- One of a pair of side plates that clamp a hoe's tine hinge to a 50 mm square tool bar, well behind the bar.
- Datum: the bar's centre; x rearward, z up. The bar's size varies slightly with tolerance and paint.
- Hinge: upright pin at x 410. Its two lugs are 15 thick and 50 wide and sit between the plates. Their outer faces are at z -75 and 92. The lower lug starts at x 295, the upper at x 320.
- The swinging tine arm begins at x 380.
- Clamp: a threaded block between the plates, from z 40 to 60 above the bar. Its screw presses down on the bar.
- Load: up to 3.9 kN rearward, 0.5 m below the bar, shared by the pair.
- Soil, stones and wet weeds. 160 a year.

3.9 kN at 0.5 m bends the pair with about 1.95 kN m. The weakest section is through the bar's hole. There, two 10 mm plates keep 33 mm of steel below the hole and 62 above, which gives a section modulus of about 57,000 mm³ and 34 MPa.

S355 is laser-cut in one flat outline, so hole and hinge seat are always in the same relation. The hole is 51.2 square and set 0.6 mm high. The screw then draws its lower edge firmly against the bar, whatever the bar's tolerance and paint.

Behind the bar the plate runs on to x 372, 8 mm short of the tine arm. Its end is 167 high, flush with the outer faces of both lugs, so each lug can be welded along its edges. All outer corners are rounded to 8 mm.

The part in CadQuery (millimetres):

```python
"""Long hinge plate."""

import cadquery as cq

TOOL_BAR = 50
BAR_PLAY = 1.2
STAGGER = (260, 23)  # of two tines that face each other across a row, one is set back and up: their feelers pass each other, and both shares run equally deep
CLAMP_T = 10
CLAMP = [(-50, -55), (150, -45), (150, 40), (60, 50), (40, 88), (-45, 88)]
HINGE_ZS = (-83, 54)
HINGE_LUG_T = 15
HINGE_TOP = HINGE_ZS[1] + HINGE_LUG_T
HINGE_JAW = [(35, HINGE_ZS[0] - HINGE_LUG_T), (112, HINGE_ZS[0] - HINGE_LUG_T), (112, HINGE_TOP), (50, HINGE_TOP)]


def outline(points, r):
    """A polygon with rounded corners."""
    return cq.Sketch().polygon([*points, points[0]]).vertices().fillet(r).reset()


def clamp_plate(corners):
    """Its screw draws the bottom of the hole against the tool bar."""
    hole = (
        cq.Workplane("XZ", origin=(0, 0, BAR_PLAY / 2))
        .box(TOOL_BAR + BAR_PLAY, TOOL_BAR + BAR_PLAY, CLAMP_T)
        .edges("|Y")
        .fillet(8)
    )
    return (
        cq.Workplane("XZ")
        .placeSketch(outline(corners, 8))
        .extrude(CLAMP_T / 2, both=True)
        .cut(hole)
    )


def make_hinge_plate(back=0, up=0):
    return clamp_plate([CLAMP[0], *[(x + back, z + up) for x, z in HINGE_JAW], *CLAMP[4:]])


result = make_hinge_plate(*STAGGER)
```
